Five times a year a desk pump needs a part that holds a 20 ml syringe level on a flat plate 60 mm wide, lets it be changed from above, and ends the plunger's stroke. Take the datum on the plate's top, on the syringe's centreline, at the front face of the barrel's flange, with x toward the drive: the barrel is 21.5 mm across with its axis 18 mm up, its oval flange is 36 mm wide and 2 mm thick, the plate ends at x = -25 and has M3 threads at (30, ±15), and the drive housing begins at x = 103. The drive's rack, 14.4 mm wide, runs out of the housing over the part with its sole 6 mm above the plate, and at rest ends at x = 73, at the coupling's back. The plunger's coupling slides 6.2 mm above the plate with its front face at x = 66 and must be stopped at x = 43.4; a stalled drive can put 65 N on that stop or, if the plunger jams, on the flange in either direction.

The shape rises from a flat floor, so I print it in PLA, floor down, without support. The floor is 6 mm thick, level with the rack's sole and 0.2 mm under the sliding coupling.

The barrel drops between two prongs with 0.1 mm of play round it, and a low saddle near the front end keeps it level. The flange lies against the prongs' rear face. Two M3 screws at y = ±20, in inserts, clamp it with large washers that bridge from a 2 mm heel to the flange, so it is held both ways and comes free with two screws.

The prongs stand across the layers, their weak direction, so I check them there. 65 N at 12 mm above the floor is 780 N·mm on a root of 49 x 6.5 mm, which gives 2.3 MPa.

A rib 2 mm high and 21 mm wide meets the coupling at x = 43.4. It is 5 mm long, so the blow goes into the floor.

The model, in FreeCAD:

```python
"""Syringe bed. Its x = 0 lies under the drive pinion's axis, so the brief's datum, the flange's front face, is at x = -125; the solid's z = 0 is the plate's top."""

import FreeCAD as App
import Part
from FreeCAD import Vector
from math import pi, radians

LEAD_IN = 0.4
M3_CLEAR = 3.4
INSERT_D, INSERT_L = 4, 5  # brass, M3
OVERRUN = 12  # degrees from the end of the servo's working range to its stop: 7.2 for half a tooth of its 25-tooth spline, 3 for its end-point error, and 1.8 spare
BASE_T = 6
CORNER_R = 1.5
SOLE_W = 60
SOLE_T = 10
BED_LEFT, BED_T = -146, 6
BED_SCREW_X, BED_SCREW_Y = -95, 15
SOLE_TOP = BASE_T + SOLE_T
DECK = SOLE_TOP + BED_T
PUMP_MODULE = 1.5
PUMP_TEETH = 24
PUMP_RADIUS = PUMP_MODULE * PUMP_TEETH / 2
PUMP_PITCH = pi * PUMP_MODULE
PUMP_RANGE = (0, 60)  # 45 degrees give 4 ml, 57 give 5 ml
PUSHER_AHEAD = 11
PUSHER_END = -PUSHER_AHEAD * PUMP_PITCH
PUMP_STOP_L, PUMP_STOP_H = 5, 2  # a rib on the bed stops the coupling at 6.5 ml
HOUSING_LEFT = -22
SYRINGE_Z = DECK + 12
BARREL_FRONT = -223
BARREL_L = 100
BARREL_D = 21.5
FLANGE_T = 2
THUMB_D = 21
THUMB_T = 1.5
FLANGE_X = BARREL_FRONT + BARREL_L - FLANGE_T
CRADLE_L, CRADLE_FOOT_W, CRADLE_W, CRADLE_SHOULDER, CRADLE_TOP = 6.5, 49, 28, DECK + 16.5, DECK + 20
FLANGE_SCREWS = 40
HEEL_W = 2.5  # each washer bridges from a heel to the flange's ear
SADDLE_L, SADDLE_W, SADDLE_H = 6, 10, 2.2  # keeps the barrel level
COUPLING_BACK = 3.2
COUPLING_WALL = 2
THUMB_PLAY = 0.4
THUMB_X = PUSHER_END - COUPLING_BACK - THUMB_PLAY  # the thumb disc's outer face


def block(xs, ys, zs):
    """A box between the given faces."""
    size = [max(v) - min(v) for v in (xs, ys, zs)]
    return Part.makeBox(*size, Vector(min(xs), min(ys), min(zs)))


def about(middle, size):
    return middle - size / 2, middle + size / 2


PUMP_RATIO = radians(PUMP_RADIUS)
PUMP_STOP = (PUMP_RANGE[1] + OVERRUN) * PUMP_RATIO
BED_SCREWS = [(BED_SCREW_X, -BED_SCREW_Y), (BED_SCREW_X, BED_SCREW_Y)]

axis, shoulder, top = (z - SOLE_TOP for z in (SYRINGE_Z, CRADLE_SHOULDER, CRADLE_TOP))
seat, stop = BARREL_D / 2 + 0.1, THUMB_X - THUMB_T - COUPLING_WALL - PUMP_STOP

bed = block((BED_LEFT, HOUSING_LEFT), about(0, SOLE_W), (0, BED_T))
corners = [e for e in bed.Edges
           if abs(e.CenterOfMass.x - BED_LEFT) < 0.01 and abs(e.CenterOfMass.z - BED_T / 2) < 0.01]
bed = bed.makeFillet(CORNER_R, corners)
bed = bed.makeChamfer(LEAD_IN, [e for e in bed.Edges if e.CenterOfMass.z > BED_T - 0.01])

# The barrel drops between two prongs, and two screws clamp its flange flat against them.
cradle_x = FLANGE_X - CRADLE_L
mouth = [(seat, axis), (seat, top - 2), (seat + 1, top)]
outside = [(CRADLE_W / 2, top), (CRADLE_FOOT_W / 2, shoulder), (CRADLE_FOOT_W / 2, BED_T)]
half = mouth + outside
outline = [Vector(cradle_x, y, z) for y, z in half + [(-y, z) for y, z in reversed(half)]]
arc = Part.Arc(outline[-1], Vector(cradle_x, 0, axis - seat), outline[0]).toShape()
profile = Part.Wire(Part.makePolygon(outline).Edges + [arc])
cradle = Part.Face(profile).extrude(Vector(CRADLE_L, 0, 0))

heels = [
    block((FLANGE_X, FLANGE_X + FLANGE_T), (side * CRADLE_FOOT_W / 2, side * (CRADLE_FOOT_W / 2 - HEEL_W)), (BED_T, shoulder))
    for side in (-1, 1)
]

saddle_x = BED_LEFT + CORNER_R
saddle = block((saddle_x, saddle_x + SADDLE_L), about(0, SADDLE_W), (BED_T, BED_T + SADDLE_H))
saddle = saddle.cut(Part.makeCylinder(seat, SADDLE_L + 2, Vector(saddle_x - 1, 0, axis), Vector(1, 0, 0)))

rib = block((stop - PUMP_STOP_L, stop), about(0, THUMB_D), (BED_T, BED_T + PUMP_STOP_H))

bed = bed.multiFuse([cradle, *heels, saddle, rib]).removeSplitter()

holes = []
for y in about(0, FLANGE_SCREWS):
    start = Vector(cradle_x, y, axis)
    holes.append(Part.makeCylinder(M3_CLEAR / 2, CRADLE_L, start, Vector(1, 0, 0)))
    holes.append(Part.makeCylinder(INSERT_D / 2, INSERT_L, start, Vector(1, 0, 0)))
for x, y in BED_SCREWS:
    holes.append(Part.makeCylinder(M3_CLEAR / 2, BED_T + 2, Vector(x, y, -1)))
for hole in holes:
    bed = bed.cut(hole)

result = bed.removeSplitter()
Part.show(result)
```
